Inside a syringe pump's valve gearbox, this wheel takes the motor's torque onto an intermediate shaft. It meshes with a 24-tooth steel pinion, module 0.5, 20° pressure angle, 4.4 mm wide, on 18 mm centres.

The shaft is case-hardened. Counting from the shoulder of its own gear teeth, it offers a knurled seat 4 mm long and 6.56 mm over the knurl, then a plain boss of 6.2 mm, over which the wheel is fitted. The case around it is bored to 26 mm. Torque is 0.4 N m in work and 1 N m when the motor holds, in both directions, at up to 200 rpm. The wheel stays on its shaft for life. Grease lubrication, closed case. We'll make 500 a year.

The centres call for 72 teeth in all, so the wheel has 48. It is 25 mm over the tips and clears the 26 mm bore by 0.5 mm all round.

It fills the 4 mm seat and is a plain disc without a hub. At 0.4 N m each tooth carries 0.4/0.012 = 33 N, and 83 N when the motor holds, which is little for teeth of this width in steel.

The bore is reamed to 6.5 mm, 0.06 mm under the knurl. I choose 42CrMo4 tempered to 30 HRC: hard enough for the teeth, yet softer than the case-hardened shaft, so the knurl cuts its own grip. The bore also slips over the 6.2 mm boss on the way. A 0.3 mm chamfer on the leading side starts it squarely, and the shoulder stops it.

The wheel is turned, reamed and then hobbed.

The part in FreeCAD (millimetres):

```python
"""Layshaft wheel."""

import math
import FreeCAD as App
import Part
from FreeCAD import Vector

MODULE, BACKLASH = 0.5, 0.04
LAY_WHEEL_TEETH = 48
LAY_SEAT_D = 6.5
LAY_WHEEL_W = 4


def gear_radii(teeth):
    """Root and tip radius."""
    return MODULE * (teeth / 2 - 1.25), MODULE * (teeth / 2 + 1)


def gear_outline(teeth):
    """Involute spur teeth of 20 degrees, one centred on +x."""
    pitch_r, (root, tip) = MODULE * teeth / 2, gear_radii(teeth)
    base = pitch_r * math.cos(math.radians(20))
    involute = lambda r: math.tan(a := math.acos(min(base / r, 1))) - a
    half = lambda r: (math.pi * MODULE / 2 - BACKLASH) / (2 * pitch_r) + involute(pitch_r) - involute(r)
    at = lambda r, a: Vector(r * math.cos(a), r * math.sin(a), 0)
    start, step = max(base, root), 2 * math.pi / teeth
    edges = []
    for k in range(teeth):
        if start > root:
            edges.append(Part.makeLine(at(root, k * step - half(root)), at(start, k * step - half(start))))
        edges.append(Part.Arc(*[at(r, k * step - half(r)) for r in (start, pitch_r, tip)]).toShape())
        edges.append(Part.makeLine(at(tip, k * step - half(tip)), at(tip, k * step + half(tip))))
        edges.append(Part.Arc(*[at(r, k * step + half(r)) for r in (tip, pitch_r, start)]).toShape())
        if start > root:
            edges.append(Part.makeLine(at(start, k * step + half(start)), at(root, k * step + half(root))))
        edges.append(Part.makeLine(at(root, k * step + half(root)), at(root, (k + 1) * step - half(root))))
    return Part.Face(Part.Wire(edges))


wheel = gear_outline(LAY_WHEEL_TEETH).extrude(Vector(0, 0, LAY_WHEEL_W))
wheel = wheel.cut(Part.makeCylinder(LAY_SEAT_D / 2, LAY_WHEEL_W))
wheel = wheel.cut(Part.makeCone(LAY_SEAT_D / 2, LAY_SEAT_D / 2 + 0.3, 0.3, Vector(0, 0, LAY_WHEEL_W - 0.3)))

result = wheel
Part.show(result)
```
